- Job: carries a servo's motor, angle sensor and lower gear bearings. Splash-proof. 6,000 a year.
- Datum: centre of the upper joint, z up. Lower joint at z −21.8; footprint 40 × 20.
- Motor: 17 dia × 20, axis x −8.94, front at z −4 with a nose 4 dia × 0.8, M1.6 threads at y ±5.5; its 3.5 mm pinion rises to z 0.6.
- Sensor: 10 × 9.6 body at x 9.86, front at z −2.8, screws at y ±6.6, 3 mm shaft upward.
- Output bearing: bore 6, width 3.5, from z 0.7 at x 9.86; up to 350 N.
- Shaft bushes, 2.4 long: 4 dia at x −1.14, face z −1; 3.2 dia at x −10.14, face z 5.05.
- Wheel at x −1.14: 13.3 dia, underside z −0.75. Bell at x −10.14: bore 7.8, z 0.7 to 5.3, with a 14.4 dia wheel round its foot, underside z 0.7. Output wheel at x 9.86: 17.6 dia, underside z 2.65, with a 15.2 dia hub down to z 0.7.
- Neighbours: room above 37.9 × 17.9, corners cut 5.3; cover's lip below, 2 high. One 0.6 mm ring per joint.
- Four M2 screws on 35.8 × 15.8.

Everything here hangs on one plate, so a 4 mm deck and the walls are milled from one block of 6061-T6 and anodised. The bearing positions then come from one piece. The motor sits in a 17.05 mm bore. The outer wall beside it, 1.5 mm thick and 1.2 mm under the grooves, also draws off its heat.

A hollow post carries the output bearing and lets the sensor's shaft through its 3.3 mm bore. At 350 N, 1.75 mm above its foot, it bends with 350 × 1.75 / 19.2 mm³ = 32 MPa.

A 7.2 mm boss lifts the rear bush over the motor pinion and clears the bell by 0.3 mm. The well for the low wheel cuts into it and leaves 0.6 mm of wall.

The upper lip is 2.4 mm high and centres the top case with 0.03 mm of play a side. The lower mouth is coned at 30° to crush its ring. Five grooves, 0.3 mm deep, run round each end.

The model, in CadQuery:

```python
"""Middle case."""

import math
import cadquery as cq

CASE_L, CASE_W, CASE_R = 40, 20, 1.3
MIDDLE_H = 21.8
LEAD_IN = 0.3
SEAT_EDGE = 0.2
GROOVES, GROOVE_PITCH, GROOVE_W, GROOVE_DEPTH = 5, 3.3, 1, 0.3
GROOVE_END, GROOVE_STEP, GROOVE_RUNOUT_R = 5.6, 2, 5
SCREW_L, SCREW_W = 35.8, 15.8
CASE_SCREW_CLEAR = 2.2
ROOM_WALL, ROOM_CORNER, ROOM_R = 1.05, 5.3, 4.2
DECK_LIP_H = 2.4
LIP_T = 0.9
LIP_PLAY = 0.03
LIP_ROOM = 2.2
GLAND_W = 0.6
SEAL_ANGLE = 30
GLAND_H = GLAND_W / math.tan(math.radians(SEAL_ANGLE))
STAGES = [(0.3, 9, 43, 0.4, 0.015, 0.06), (0.3, 13, 47, 0.5, 0.015, 0.015), (0.3, 11, 49, 0.45, 0.015, 0.015), (0.4, 12, 43, 0.5, 0.008, 0.02)]  # 276 to 1
CENTRES = [m * (pinion + wheel) / 2 for m, pinion, wheel, *_ in STAGES]
OUTPUT_X = 9.86
CENTRE_X = OUTPUT_X - CENTRES[3]
REAR_X = CENTRE_X - CENTRES[2]
MOTOR_X = CENTRE_X - CENTRES[0]
CENTRE_BUSH, REAR_BUSH, BUSH_L = (2.5, 4), (2, 3.2), 2.4  # bore and seat
PROUD = 0.2
THRUST_PLAY = 0.05
STUB_HUB_L = 0.2
FIRST_Z = -0.75
SECOND_Z = 0.7
BELL_H = 6.6
BELL_TOP = 2
WELL_BUSH_Z, BOSS_BUSH_Z = FIRST_Z - STUB_HUB_L - THRUST_PLAY, SECOND_Z + BELL_H - BELL_TOP - STUB_HUB_L - THRUST_PLAY
LOWER_BEARING = (6, 13, 3.5)
LOWER_BEARING_Z = 0.7
END_PLAY = 0.1
RING_PLAY = 0.005
POST_D = LOWER_BEARING[0] - RING_PLAY
DECK_T, CRADLE_PLAY, CRADLE_WALL, BAY_WALL, BAY_R = 4, 0.05, 1.1, 1.5, 3.2
WELL_D, PINION_ROOM_D, PINION_ROOM_Z = 13.6, 4.1, 1  # the well centres the first gear until its shaft comes
REAR_BOSS_D, POST_FOOT_D, POST_BORE = 7.2, 7.4, 3.3
WELL_Z, REAR_BOSS_Z, POST_TOP = WELL_BUSH_Z - PROUD, BOSS_BUSH_Z - PROUD, LOWER_BEARING_Z + LOWER_BEARING[2] - END_PLAY
SMALL_SCREW, SMALL_CLEAR, SMALL_SINK = (1.6, 4), 1.8, (3.5, 1.8)
MOTOR_D = 17
MOTOR_SCREW_Y = 5.5
POT_L = 10
POT_W = 9.6
POT_R = 1.6
POT_SLOT = 1.2
POT_PLAY = 0.05
POT_EAR_Y = 6.6
SCREWS = [(x * SCREW_L / 2, y * SCREW_W / 2) for x, y in ((1, -1), (1, 1), (-1, 1), (-1, -1))]
MOTOR_SCREWS = [(MOTOR_X, y) for y in (-MOTOR_SCREW_Y, MOTOR_SCREW_Y)]
POT_SCREWS = [(OUTPUT_X, y) for y in (-POT_EAR_Y, POT_EAR_Y)]
DECK_BUSHES = [(CENTRE_X, WELL_BUSH_Z, CENTRE_BUSH[1]), (REAR_X, BOSS_BUSH_Z, REAR_BUSH[1])]
GROOVE_LEVELS = [-MIDDLE_H / 2 + GROOVE_PITCH * ((GROOVES - 1) / 2 - k) for k in range(GROOVES)]


def level(z):
    return cq.Workplane("XY", origin=(0, 0, z))


def circles(body, z, d):
    return body.edges("%CIRCLE").filter(lambda e: abs(e.Center().z - z) < 1e-4 and abs(e.radius() - d / 2) < 1e-4)


def room_corners(grow=0):
    x, y = CASE_L / 2 - ROOM_WALL + grow, CASE_W / 2 - ROOM_WALL + grow
    cut = ROOM_CORNER + grow * (2 - math.sqrt(2))
    return [(x, cut - y), (x, y - cut), (x - cut, y), (cut - x, y), (-x, y - cut), (-x, cut - y), (cut - x, -y), (x - cut, -y)]


def room_outline(grow=0):
    """The eight-sided room between the corner screws."""
    corners = room_corners(grow)
    return cq.Sketch().polygon(corners + corners[:1]).vertices().fillet(ROOM_R + grow).reset()


def bay_outline():
    """The room for board and sensor beside the motor's cradle."""
    return (
        room_outline(ROOM_WALL - BAY_WALL)
        .push([(MOTOR_X - CASE_L / 2, 0)])
        .rect(CASE_L, CASE_W, mode="s")
        .reset()
        .push([(MOTOR_X, 0)])
        .circle(MOTOR_D / 2 + CRADLE_WALL, mode="s")
        .reset()
        .vertices("<X")
        .fillet(BAY_R)
        .reset()
    )


def groove_ends(k):
    """Where groove k ends on the front and the back, as distances from the middle, for the end that is seen on the right."""
    return GROOVE_END + GROOVE_STEP * (GROOVES - 1 - k), GROOVE_END + GROOVE_STEP * k


def groove_runout():
    return math.sqrt(GROOVE_RUNOUT_R ** 2 - (GROOVE_RUNOUT_R - GROOVE_DEPTH) ** 2)


def half_groove(k, z):
    """Groove k round the right end, with its runouts on the front and the back."""
    front, back = groove_ends(k)
    runout = groove_runout()
    x, y, r = CASE_L / 2 - GROOVE_DEPTH, CASE_W / 2 - GROOVE_DEPTH, CASE_R - GROOVE_DEPTH
    half_turn = math.asin(runout / GROOVE_RUNOUT_R) / 2
    mid_x = runout - GROOVE_RUNOUT_R * math.sin(half_turn)
    mid_y = y + GROOVE_RUNOUT_R * (1 - math.cos(half_turn))
    return (
        level(z)
        .moveTo(front, -CASE_W / 2)
        .threePointArc((front + mid_x, -mid_y), (front + runout, -y))
        .lineTo(x - r, -y)
        .tangentArcPoint((x, r - y), relative=False)
        .lineTo(x, y - r)
        .tangentArcPoint((x - r, y), relative=False)
        .lineTo(back + runout, y)
        .threePointArc((back + mid_x, mid_y), (back, CASE_W / 2))
        .lineTo(back, CASE_W)
        .lineTo(CASE_L, CASE_W)
        .lineTo(CASE_L, -CASE_W)
        .lineTo(front, -CASE_W)
        .close()
        .extrude(GROOVE_W / 2, both=True)
    )


case = level(0).rect(CASE_L, CASE_W).extrude(-MIDDLE_H).edges("|Z").fillet(CASE_R)
for k, z in enumerate(GROOVE_LEVELS):
    groove = half_groove(k, z)
    # the back is the front turned about
    case = case.cut(groove).cut(groove.rotate((0, 0, 0), (0, 0, 1), 180))

# Deck with its lip, the post of the lower bearing, the second gear's boss and the first gear's well
lip = (
    level(0)
    .placeSketch(room_outline(-LIP_PLAY))
    .extrude(DECK_LIP_H)
    .faces(">Z")
    .edges()
    .chamfer(LEAD_IN)
    .cut(level(0).placeSketch(room_outline(-LIP_T)).extrude(DECK_LIP_H))
)
post_foot = level(0).moveTo(OUTPUT_X, 0).circle(POST_FOOT_D / 2).extrude(LOWER_BEARING_Z)
post = level(0).moveTo(OUTPUT_X, 0).circle(POST_D / 2).extrude(POST_TOP).faces(">Z").edges().chamfer(LEAD_IN)
rear_boss = (
    level(0)
    .moveTo(REAR_X, 0)
    .circle(REAR_BOSS_D / 2)
    .extrude(REAR_BOSS_Z)
    .cut(level(0).moveTo(CENTRE_X, 0).circle(WELL_D / 2).extrude(REAR_BOSS_Z))
)
case = case.union(lip).union(post_foot).union(post).union(rear_boss)
case = case.cut(level(0).moveTo(CENTRE_X, 0).circle(WELL_D / 2).extrude(WELL_Z))

# Room for the cover's lip and gasket, motor cradle, bay and sensor slot
case = case.cut(level(-MIDDLE_H).placeSketch(room_outline()).extrude(LIP_ROOM))
case = case.cut(level(-MIDDLE_H).placeSketch(room_outline(GLAND_W)).extrude(GLAND_H, taper=SEAL_ANGLE))
case = case.cut(level(-MIDDLE_H).placeSketch(bay_outline()).extrude(MIDDLE_H - DECK_T))
case = case.cut(level(-MIDDLE_H).moveTo(MOTOR_X, 0).circle((MOTOR_D + CRADLE_PLAY) / 2).extrude(MIDDLE_H - DECK_T))
case = circles(case, LIP_ROOM - MIDDLE_H, MOTOR_D + CRADLE_PLAY).chamfer(LEAD_IN)
pot_slot = (
    level(-DECK_T)
    .center(OUTPUT_X, 0)
    .rect(POT_L + 2 * POT_PLAY, POT_W + 2 * POT_PLAY)
    .extrude(POT_SLOT)
    .edges("|Z")
    .fillet(POT_R)
)
case = case.cut(pot_slot)
case = case.cut(level(-DECK_T).moveTo(MOTOR_X, 0).circle(PINION_ROOM_D / 2).extrude(DECK_T + PINION_ROOM_Z))

# Seats of the bushes, and screw holes
for x, z, seat in DECK_BUSHES:
    case = case.cut(level(z).moveTo(x, 0).circle(seat / 2).extrude(-BUSH_L))
    case = circles(case, z - PROUD, seat).chamfer(SEAT_EDGE)
case = case.cut(level(-MIDDLE_H).moveTo(OUTPUT_X, 0).circle(POST_BORE / 2).extrude(MIDDLE_H + POST_TOP))
case = case.pushPoints(MOTOR_SCREWS).cboreHole(SMALL_CLEAR, SMALL_SINK[0], SMALL_SINK[1], DECK_T)
case = case.pushPoints(POT_SCREWS).hole(SMALL_SCREW[0], DECK_T)
case = case.pushPoints(SCREWS).hole(CASE_SCREW_CLEAR)

result = case
```
